When a boat's windshield door is shut, its two upright edges must be sealed against the posts. Sizes are from the door's outer edge.

- The door's back is flat, painted aluminium, 672 mm high; its top edge is rounded to R4.
- Each post has a flange behind the door that reaches in 12 mm. With the door latched, the flange lies 5 mm from the door's back.
- The latch draws the door in by 2 mm, with a small hand lever, so the seal must press lightly.
- On the hinge side the flange also slides across the seal as the door shuts.
- Weep holes in the door's side edge must stay on the wet side of the seal.
- An owner should be able to renew it.
- Sun, salt water, −20 to 70 °C.
- 10,000 a year, two to a door.

Light pressure over a 2 mm stroke calls for a hollow section in a soft material. The strip is a D of closed-cell EPDM sponge with a 1.2 mm wall, extruded and cut to length.

It stands 7 mm high, so the latched door squeezes it by 2 mm into the 5 mm gap. At 9 mm wide and centred 7 mm from the door's edge, it covers 2.5 to 11.5 mm. That keeps it on the 12 mm flange and leaves the side edge with its weep holes outside.

The crown's corners are rounded to R4, and a slip coat helps the flange slide over them on the hinge side.

The flat base is self-adhesive. It needs no groove in the frame, and a worn strip peels off. The length is 668 mm: from the door's bottom to where the rounded top begins, since the base would not lie flat beyond that.

CAD program (FreeCAD, mm):

```python
"""Side strip."""

import FreeCAD as App
import Part
from FreeCAD import Vector

HEIGHT = 672
CROWN_R = 4
STRIP_W = 9
STRIP_H = 7
STRIP_WALL = 1.2
SIDE_STRIP_L = HEIGHT - CROWN_R


def d_bar(inset):
    """Solid D, its outline set in from the strip's outside by inset."""
    width = STRIP_W - 2 * inset
    height = STRIP_H - 2 * inset
    bar = Part.makeBox(width, height, SIDE_STRIP_L, Vector(-width / 2, inset, 0))
    edges = [
        e
        for e in bar.Edges
        if e.BoundBox.ZLength > 1 and e.BoundBox.YMin > STRIP_H - inset - 0.01
    ]
    return bar.makeFillet(STRIP_W / 2 - 0.5 - inset, edges)


def side_strip():
    """Hollow D of sponge rubber; its self-adhesive base, y = 0, lies on the frame's back."""
    return d_bar(0).cut(d_bar(STRIP_WALL))


result = side_strip()
Part.show(result)
```
